The lower shell of an egg-shaped toy case is made in two pieces that meet at the belly. This is the bottom one. Heights are from the belly, radii from the axis.
- Outside: radius 39.5 and upright at the belly. It reaches at most 55 down and stands by itself.
- The upper piece is cemented on. Its bore is radius 38.3, with a shoulder at +4.4 and a rib 1.7 mm wide at 292.5° to clock it.
- An insert pushes in from above and must stay put. It has four upright tubes, 4.2 mm bore and 10 long, at radius 20, at 45°, 135°…, with their lower ends at −27.
- Four sprung feet, 3.4 mm thick with rounded tips, slide down the inside at 0°, 90°… and must enter the insert's slots. The slots open at height −17 and reach out to radius 32.45; the insert itself ends at 32.75.
- Upright propeller tips hang at radius 30.3, down to −29, at 45°, 135°… when their arms are plumb. Free arms lean outward, so the tips slide down the inside too.
- 100,000 a year.

The bowl widens all the way up to the belly, so ABS can be injection moulded in a plain two-part mould. The sprue is under the 28.7 mm flat it stands on, where it isn't seen. On a plain flat the sprue's stub would make the bowl rock, so the flat has a dimple 5 mm wide and 0.4 mm deep round the sprue, and the stub is cut shorter than that. The dimple leaves 0.8 mm of floor, which ABS still fills so close to the sprue.

The wall is 1.2 mm low down and thickens to about 2.5 mm at the belly. There the inside runs straight with 1° of draft instead of following the egg, because the core must pass the lip. The lip stands 4.2 mm high with 0.08 mm of play for cement, and is notched for the rib. Its inner edge is bevelled so that feet and propeller tips slide past.

Four posts of crossed 1 mm ribs seat the tubes at −27. They stand at radius 20.3, 0.3 mm wide of the tubes, and grip them by their own spring. Pointed tops find the bores.

At each foot, four ribs slope at 22° from upright down to radius 32.95, so the foot is led off the wall into its slot. Between these ribs the propeller tips have about 1 mm when their arms are plumb.

Below their slope the ribs lean in by 1°, which costs 0.035 mm by the top of the insert. With a `RAMP_PLAY` of 0.05 they would pass the insert's ends by only 0.015 mm. Two mouldings 65 mm across vary by more than that, so the insert could jam before it seats. `RAMP_PLAY` is therefore 0.2, which leaves 0.165 mm at each end. The step from the ribs in to the slot grows with it from 0.32 to 0.47 mm, which the feet's rounded tips still bridge.

The model, in CadQuery:

```python
"""Shell bowl."""

import math
import cadquery as cq

DRAFT = 1.0
DIAGONALS = (45, 135, 225, 315)         # posts
EGG_R = 39.5
EGG_UP = ((113, 26), (68, 53))          # a nose arc closes it on the axis
EGG_DOWN = ((66, -37), (19, -80))       # a flat closes it
SHELL_WALL = 1.2
DIMPLE_D, DIMPLE_DEEP = 5, 0.4          # keeps the sprue's stub clear of the table
LIP_H, LIP_T, LIP_PLAY = 4.2, 1.1, 0.08
LIP_TOP_R, LIP_BEVEL_H = 37.4, 0.9        # feet and blade tips slide from the collar's shoulder down this bevel
KEY_W, KEY_TURN, GATE_RELIEF = 2, 292.5, 0.7    # clocks the collar on the bowl and carries its gate
CROSS_L = 65.5
CROSS_W = 8.4
TUBE_R = 20
TUBE_L = 10
TUBE_BORE = 4.2
POST_Z, POST_W, POST_T, POST_PEG_H, POST_POINT_H, POST_PLAY = -27, 6, 1.0, 3, 3.5, 0.3      # the holder's seats in the bowl
POST_SPRUNG = 0.3                       # the posts stand wider than the tubes, and grip them by their own spring
RAMP_RIBS, RAMP_PITCH, RAMP_T, RAMP_SLOPE, RAMP_PLAY = 4, 2.2, 1.0, 22, 0.2      # lead each foot off the wall into its slot
HOLDER_TOP = POST_Z + TUBE_L


def sin(angle):
    return math.sin(math.radians(angle))


def cos(angle):
    return math.cos(math.radians(angle))


def tan(angle):
    return math.tan(math.radians(angle))


def egg_arcs():
    """The egg's outline from its flat to its nose: (centre r, centre z, radius, first slope, last slope)."""
    arcs = []
    for rows in (EGG_DOWN, (*EGG_UP, (None, 90))):
        r, z, slope = EGG_R, 0, 0
        for radius, end in rows:
            radius = radius or r / cos(slope)
            centre = r - radius * cos(slope), z - radius * sin(slope)
            arcs.append((*centre, radius, *sorted((slope, end))))
            r, z, slope = centre[0] + radius * cos(end), centre[1] + radius * sin(end), end
    return sorted(arcs, key=lambda arc: arc[3])


EGG_BOTTOM = egg_arcs()[0][1] + egg_arcs()[0][2] * sin(egg_arcs()[0][3])


def egg(inset=0.0):
    """The solid egg, less a skin of this thickness; its belly is at z = 0."""
    arcs = egg_arcs()
    r, z, radius = arcs[0][:3]
    flat_z = EGG_BOTTOM + inset
    flat_r = r + math.sqrt((radius - inset) ** 2 - (flat_z - z) ** 2)
    outline = cq.Workplane("XZ").moveTo(0, flat_z).lineTo(flat_r, flat_z)
    for r, z, radius, first, last in arcs:
        radius -= inset
        middle = (first + last) / 2
        outline = outline.threePointArc(
            (r + radius * cos(middle), z + radius * sin(middle)),
            (r + radius * cos(last), z + radius * sin(last)),
        )
    return outline.close().revolve(360, (0, 0, 0), (0, 1, 0))


def prism(length, width, height, draft=DRAFT):
    """A drafted block of length by width at z = 0 that narrows over height, upward or downward."""
    less = 2 * abs(height) * tan(draft)
    return (
        cq.Workplane("XY")
        .rect(length, width)
        .workplane(offset=height)
        .rect(length - less, width - less)
        .loft(ruled=True)
    )


def post_peg():
    """One blade of the pointed cross that stands in a tube of the holder"""
    width, tip_z = TUBE_BORE - POST_PLAY, POST_PEG_H + POST_POINT_H
    return (
        cq.Workplane("XY")
        .rect(width, POST_T)
        .workplane(offset=POST_PEG_H)
        .rect(width - 0.1, POST_T - 2 * POST_PEG_H * tan(DRAFT / 2))
        .workplane(offset=POST_POINT_H)
        .rect(POST_T, POST_T - 2 * tip_z * tan(DRAFT / 2))
        .loft(ruled=True)
    )


def ramp():
    """Ribs that take a foot from the wall to the end of the holder's slot"""
    face, knee, rise = CROSS_L / 2 + RAMP_PLAY, HOLDER_TOP + 2, 12
    rib = prism(8, RAMP_T + 4 * rise * tan(DRAFT / 2), 2 * rise, DRAFT / 2)
    ribs = cq.Workplane("XY")
    for i in range(RAMP_RIBS):
        ribs = ribs.union(rib.translate((EGG_R - 4, (i - (RAMP_RIBS - 1) / 2) * RAMP_PITCH, knee - rise)))
    profile = (
        cq.Workplane("XZ")
        .polyline([
            (face - rise * tan(DRAFT), knee - rise),
            (EGG_R, knee - rise),
            (EGG_R, knee + rise),
            (face + rise * tan(RAMP_SLOPE), knee + rise),
            (face, knee),
        ])
        .close()
        .extrude(CROSS_W, both=True)
    )
    return ribs.intersect(profile)


lip_r = EGG_R - SHELL_WALL - LIP_PLAY
bore_r, post_h = lip_r - LIP_T - 0.1, POST_Z - EGG_BOTTOM
room = (
    cq.Workplane("XZ")
    .polyline([
        (0, EGG_BOTTOM),
        (bore_r + EGG_BOTTOM * tan(DRAFT), EGG_BOTTOM),
        (bore_r, LIP_H - LIP_BEVEL_H),
        (LIP_TOP_R, LIP_H),
        (0, LIP_H),
    ])
    .close()
    .revolve(360, (0, 0, 0), (0, 1, 0))
    .intersect(egg(SHELL_WALL))
)

# crossed ribs that seat the holder, and the feet's ramps
blade = prism(POST_W, POST_T, -post_h, -DRAFT / 2).union(post_peg())
post = blade.union(blade.rotate((0, 0, 0), (0, 0, 1), 90)).translate((TUBE_R + POST_SPRUNG, 0, POST_Z))
foot_ramp = ramp()
ribs = cq.Workplane("XY")
for angle in DIAGONALS:
    ribs = ribs.union(post.rotate((0, 0, 0), (0, 0, 1), angle))
for angle in (0, 90, 180, 270):
    ribs = ribs.union(foot_ramp.rotate((0, 0, 0), (0, 0, 1), angle))
ribs = ribs.intersect(egg(SHELL_WALL / 2))

# the lip that the collar is cemented on
lip = (
    cq.Workplane("XZ")
    .polyline([(0, 0), (lip_r, 0), (lip_r - LIP_H * tan(DRAFT), LIP_H), (0, LIP_H)])
    .close()
    .revolve(360, (0, 0, 0), (0, 1, 0))
)
# notch for the collar's key
notch = (
    prism(2 * LIP_T, KEY_W, 2 * LIP_H, -DRAFT)
    .translate((EGG_R - SHELL_WALL - LIP_T, 0, -GATE_RELIEF))
    .rotate((0, 0, 0), (0, 0, 1), KEY_TURN)
)
# the dimple round the sprue
dimple = cq.Workplane("XY", origin=(0, 0, EGG_BOTTOM + DIMPLE_DEEP)).circle(DIMPLE_D / 2).extrude(-1)

lower_half = cq.Workplane("XY").rect(3 * EGG_R, 3 * EGG_R).extrude(EGG_BOTTOM - 1)
bowl = egg().intersect(lower_half).union(lip).cut(room).union(ribs).cut(notch).cut(dimple)

result = bowl
```
